A hand wheel climbs this post to level one corner of a shower drain. Heights are from the post's lower face. Below it, a peg 11.9 mm across and 14 mm long enters the post; it tapers by 1° a side, has a flat 5.15 mm from its axis, and carries four small ribs for grip. The wheel's bore is 16.4 mm, with a single turn of internal thread: 3 mm pitch, 14 mm across the tip, 30° flanks. That turn ends 18 mm above the wheel's underside. The underside must be able to travel from 21 to 43 mm, and be stopped at both ends. The trough overhead comes down to 67 mm. The load is 600 N down or 200 N up, in wet, gritty surroundings. 120,000 a year are needed, with no machining after moulding.

Neither stop may let the wheel pass, so it could never be put on a finished post. I mould the upper end plain and heat-stake it to a head 16 mm across and 3 mm thick once the wheel is on. The head starts at 61 mm and ends at 64 mm, 3 mm under the trough. The lower stop is an 18 mm shank that ends at 21 mm.

PA6-GF30 is stiff and can be staked. The thread is 16 mm over its crests and 13.6 mm at the root. With a lead angle of 3.7° at its mean diameter it does not creep back under load.

Split cavities form the thread, and two flats at their parting let it leave the mould without slides across it. Pins core the post from both ends, to about 9 mm at the top. The root then has about 82 mm², or 7 MPa at 600 N. The socket is 14.5 mm deep, so the peg never bottoms, but its ribs hold an estimated 115 to 140 N: alone, they would miss 200 N up by 60 to 85 N. So a 3 × 18 mm stainless spring pin goes right through post and peg. Its 3 mm hole in the post lies 8 mm up and parallel to the socket's flat, where the split cavities can mould it. I'm asking the peg's designer for a 3 mm hole to match, 8 mm above the peg's shoulder. The lengthening pieces below stand on such pegs too, so I'm asking for the same holes through those joints, for pins 16 mm long. The installer drives the pins in once the number of pieces is settled. At 200 N the pin bears on the hollow peg's 2.4 mm walls with 14 MPa. Wet PA6-GF30 takes several times that, so with those holes 200 N up is met.

The part in FreeCAD (millimetres):

```python
"""Leg, drawn with its lower face at z = 47. Once the wheel is on, the leg's end is heat-staked to a head, which stops the wheel at the top"""

from math import radians, tan
import FreeCAD as App
import Part
from FreeCAD import Vector

DRAFT = 1
SLOPE = tan(radians(DRAFT))
PLAY = 0.2
THICK_BOARD = 20
TOE_Z = 7
COLLAR_D = 24
COLLAR_T = 3
SHANK_D = 18
THREAD_Z = 68
EXTENSIONS = 2  # lengthening pieces under the post, each THICK_BOARD high
SPIGOT_D = 12
SPIGOT_L = 14
SPIGOT_FLAT = 5.2
PIN_D, PIN_Z = 3, 8  # spring pin through post and peg; its height is from the post's lower face
LEG_BORE, STOP_T = 9, 3
THREAD_D = 16
PITCH = 3
THREAD_DEPTH = 1.2
FLANK = 30
WHEEL_Z = 80
NUT_Z = 5 * PITCH
POST_Z = TOE_Z + EXTENSIONS * THICK_BOARD
ROOT_R, LAND = THREAD_D / 2 - THREAD_DEPTH, PITCH / 2 - THREAD_DEPTH * tan(radians(FLANK))
RISE = 10
STOP_Z = WHEEL_Z + NUT_Z + PITCH + RISE  # the head starts here, where the wheel's thread ends with the wheel at its highest
LEG_TOP = STOP_Z + STOP_T


def outline(points, y=0):
    """A closed wire through (x, z) points, in the plane at y."""
    corners = [Vector(x, y, z) for x, z in points]
    return Part.makePolygon(corners + corners[:1])


def turned(points):
    """A section of (radius, z) points, run round the z axis."""
    return Part.Face(outline(points)).revolve(Vector(0, 0, 0), Vector(0, 0, 1), 360)


def keyed(z):
    """The socket for the peg below, tapered and with one flat."""
    r, depth, flat = SPIGOT_D / 2, SPIGOT_L + 0.5, SPIGOT_FLAT
    beyond_flat = Part.Face(outline(
        [(flat, z), (SPIGOT_D, z), (SPIGOT_D, z + depth), (flat - depth * SLOPE, z + depth)],
        -SPIGOT_D,
    )).extrude(Vector(0, 2 * SPIGOT_D, 0))
    return turned([(0, z), (r, z), (r - depth * SLOPE, z + depth), (0, z + depth)]).cut(beyond_flat)


def thread_turn(tip, back, land):
    """A turn of a groove, from z = 0; it is land wide at the radius tip, and widens to the radius back."""
    wide = land + 2 * (back - tip) * tan(radians(FLANK))
    profile = outline([(tip, -land / 2), (back, -wide / 2), (back, wide / 2), (tip, land / 2)])
    helix = Part.Wire(Part.makeHelix(PITCH, PITCH, tip))
    return helix.makePipeShell([profile], True, True)


def leg_cores(top):
    """The hollows from the top and from the socket, which meet in the middle"""
    r, floor, middle = LEG_BORE / 2, POST_Z + SPIGOT_L + 0.5, (POST_Z + STOP_Z) / 2
    waist = r - (STOP_Z - middle) * SLOPE
    return [
        turned([(0, middle), (waist, middle), (r + (top - STOP_Z) * SLOPE, top), (0, top)]),
        keyed(POST_Z).fuse(turned([(0, floor), (r + PLAY, floor), (waist, middle), (0, middle)])),
    ]


r, collar, flat = THREAD_D / 2, POST_Z + COLLAR_T, ROOT_R - PLAY / 2
leg = Part.makeCylinder(r, LEG_TOP - THREAD_Z, Vector(0, 0, THREAD_Z))
rim = [e for e in leg.Edges if isinstance(e.Curve, Part.Circle) and e.Curve.Center.z > STOP_Z]
leg = leg.makeFillet(2, rim)

# Flats at the parting line let the thread leave the mould
relief = Part.Face(Part.makePolygon([
    Vector(flat, 0, THREAD_Z),
    Vector(flat - 2 * r * SLOPE, r, THREAD_Z),
    Vector(2 * r, 0, THREAD_Z),
    Vector(flat - 2 * r * SLOPE, -r, THREAD_Z),
    Vector(flat, 0, THREAD_Z),
])).extrude(Vector(0, 0, STOP_Z - THREAD_Z))
for angle in (0, 180):
    leg = leg.cut(relief.rotated(Vector(0, 0, 0), Vector(0, 0, 1), angle))

# The thread ends under the stop
groove = thread_turn(ROOT_R, r + PLAY, LAND)
below_stop = Part.makeCylinder(COLLAR_D / 2, STOP_Z - POST_Z, Vector(0, 0, POST_Z))
for z in range(THREAD_Z - PITCH, STOP_Z + 1, PITCH):
    leg = leg.cut(groove.translated(Vector(0, 0, z)).common(below_stop))

shank = turned([
    (0, POST_Z), (COLLAR_D / 2, POST_Z), (COLLAR_D / 2, collar - 0.5),
    (SHANK_D / 2, collar), (SHANK_D / 2, THREAD_Z), (0, THREAD_Z),
])
collar_edges = [
    e for e in shank.Edges
    if isinstance(e.Curve, Part.Circle) and e.Curve.Center.z < THREAD_Z - 1
]
shank = shank.makeFillet(1, collar_edges)
leg = leg.fuse(shank)
for core in leg_cores(LEG_TOP):
    leg = leg.cut(core)

# Hole for the spring pin, parallel to the socket's flat, as the split cavities open
pin_hole = Part.makeCylinder(
    PIN_D / 2, 2 * COLLAR_D, Vector(0, -COLLAR_D, POST_Z + PIN_Z), Vector(0, 1, 0)
)
leg = leg.cut(pin_hole)

result = leg.removeSplitter()
Part.show(result)
```
